Under the control console of an outdoor machine, the front compartment holds a display and must stay dry; the rest may get wet. The console stands over a flat lid with a gap of 1.4 mm, set by its screw bosses. From the outer face of its front wall, the compartment runs back 68 mm to the middle of a cross rib about 2 mm thick. It is 112 mm wide outside at the front and 110 mm at the rib, with 2.5 mm walls and front corners of 10 mm radius. Two of the bosses, 6 mm across, stand inside it, 9 mm behind the front face and 24 mm to each side of the middle. Plan for 20,000 machines a year, hosed down now and then.

Only the compartment needs sealing, so one closed frame runs under its three walls and the cross rib, and the wet part of the console gets none.

The material is closed-cell foam, 2 mm thick, squeezed to the 1.4 mm gap. The frame measures 72 x 114 mm outside. It stands 1 to 2 mm outside the walls and reaches at least 1.5 mm inside them, which makes it 5.5 mm wide at the front and 6 mm at the sides. Under the rib the strip is also 6 mm wide, so the thin rib still lands on foam if the gasket is laid 1 or 2 mm off.

The front strip ends 1.5 mm short of the two bosses, so these stand hard on the lid and keep the squeeze even. The flat frame is cut from sheet with a steel-rule die.

CAD program (build123d, mm):

```python
"""Console gasket. The outer face of the console's front wall lies at x = -80, and +x runs back; y = 0 is the middle, and z = 0 lies on the lid."""

import math
from build123d import *

CUT = Mode.SUBTRACT
DRAFT = 1.0
GASKET_T = 2
CONSOLE_PLAN = [(-80, -56, 10), (70, -54, 26)]
CONSOLE_DIVIDE = -12


def lean(height, angle=DRAFT):
    return abs(height) * math.tan(math.radians(angle))


def peg(x, y, z0, z1, d, draft=DRAFT):
    """A round boss or hole, d across at z0, that narrows toward z1 (or widens, with a negative draft)."""
    at = Plane((x, y, z0), x_dir=(1, 0, 0), z_dir=(0, 0, z1 - z0))
    return Solid.make_cone(d / 2, d / 2 - lean(z1 - z0, draft), abs(z1 - z0), at) if draft else Solid.make_cylinder(d / 2, abs(z1 - z0), at)


def outline(corners, out=0.0, at=Plane.XY):
    """A face from corners (x, y) or (x, y, radius), grown by out on all sides."""
    points, edges, ends = [Vector(*c[:2]) for c in corners], [], []
    turn = math.copysign(1, sum(a.cross(b).Z for a, b in zip(points, points[1:] + points[:1])))
    for k, p in enumerate(points):
        a, b = (p - points[k - 1]).normalized(), (points[(k + 1) % len(points)] - p).normalized()
        mitre = Vector(a.Y + b.Y, -a.X - b.X) * (turn / (1 + a.dot(b)))
        convex = math.copysign(1, a.cross(b).Z * turn)
        r = max(corners[k][2] + out * convex, 0.3) if corners[k][2:] and corners[k][2] else 0
        p, back = p + mitre * out, r * math.tan(math.acos(max(-1, min(1, a.dot(b)))) / 2)
        ends.append((p - a * back, p - (mitre - mitre.normalized()) * r * convex, p + b * back, r))
    for (start, middle, end, r), following in zip(ends, ends[1:] + ends[:1]):
        edges += ([Edge.make_three_point_arc(start, middle, end)] if r else []) + [Edge.make_line(end, following[0])]
    return at * Face(Wire(edges))


def both_sides(corners):
    """Corners of one side, completed by their mirror image in y."""
    return [*corners, *((c[0], -c[1], *c[2:]) for c in corners[::-1] if c[1])]


def make_gasket(edge, windows, holes=(), thickness=GASKET_T):
    with BuildPart() as gasket:
        extrude(outline(edge), thickness, dir=(0, 0, 1))
        for window in windows:
            extrude(outline(window), thickness, dir=(0, 0, 1), mode=CUT)
        for x, y, d in holes:
            add(peg(x, y, 0, thickness, d, 0), mode=CUT)
    return gasket.part


def console_gasket_cuts():
    """One frame round the dry compartment of the display."""
    (front, y, r), rear = CONSOLE_PLAN[0], CONSOLE_DIVIDE
    return both_sides([(front - 1, y - 1, r + 1), (rear + 3, y - 1, 1)]), both_sides([(front + 4.5, y + 5, r - 4), (rear - 3, y + 5, 2)])


edge, window = console_gasket_cuts()

result = make_gasket(edge, [window])
```
